- What it does: one of two soft wipers on a floor robot's cleaning roller. It flicks dust and crumbs off hard floors into the air stream.
- Roller core: 22 mm across and 130 mm long. Each wiper has a straight T-slot, 4 mm wide from 7 to 9.5 mm radius, with a 2 mm mouth. Discs close both ends of the slot.
- Floor: 20 mm below the roller's axis. The wiper should touch it lightly along its whole length.
- Tunnel round the roller: 22.5 mm radius.
- Motion: 1,100 rpm, one bend on the floor each turn. The drive has about 45 mN m to spend on all wipers and bristles.
- Hair, grit and some damp.
- 120,000 a year.

The section is the same from end to end, so I extrude TPE and cut it to 130 mm; no mould is needed. It slides into the slot from the end, and the discs keep it there.

The foot is 3.9 x 2.4 mm, 0.1 mm under the slot each way, so a long soft piece can still be pushed in. The neck is 1.9 mm thick through the 2 mm mouth. The foot's shoulders hold against the spin: about 3 g at 12 mm radius and 115 rad/s pulls only half a newton.

Outside the core the blade tapers from 1.9 to 1 mm, so that it bends most sharply about halfway out, not at the core's edge, and takes little torque. The tip stands at 20.5 mm radius. It presses 0.5 mm into a hard floor and clears the tunnel by 2 mm.

The part in FreeCAD (millimetres):

```python
"""Roller blade."""

import FreeCAD as App
import Part
from FreeCAD import Vector

ROLLER_HALF = 65
BLADE_R = 20.5

corners = [
    (7.05, -1.95), (9.45, -1.95), (9.45, -0.95), (11, -0.95), (BLADE_R, -0.5),
    (BLADE_R, 0.5), (11, 0.95), (9.45, 0.95), (9.45, 1.95), (7.05, 1.95),
]
points = [Vector(x, y, -ROLLER_HALF) for x, y in corners]
profile = Part.Face(Part.makePolygon(points + points[:1]))

result = profile.extrude(Vector(0, 0, 2 * ROLLER_HALF))
Part.show(result)
```
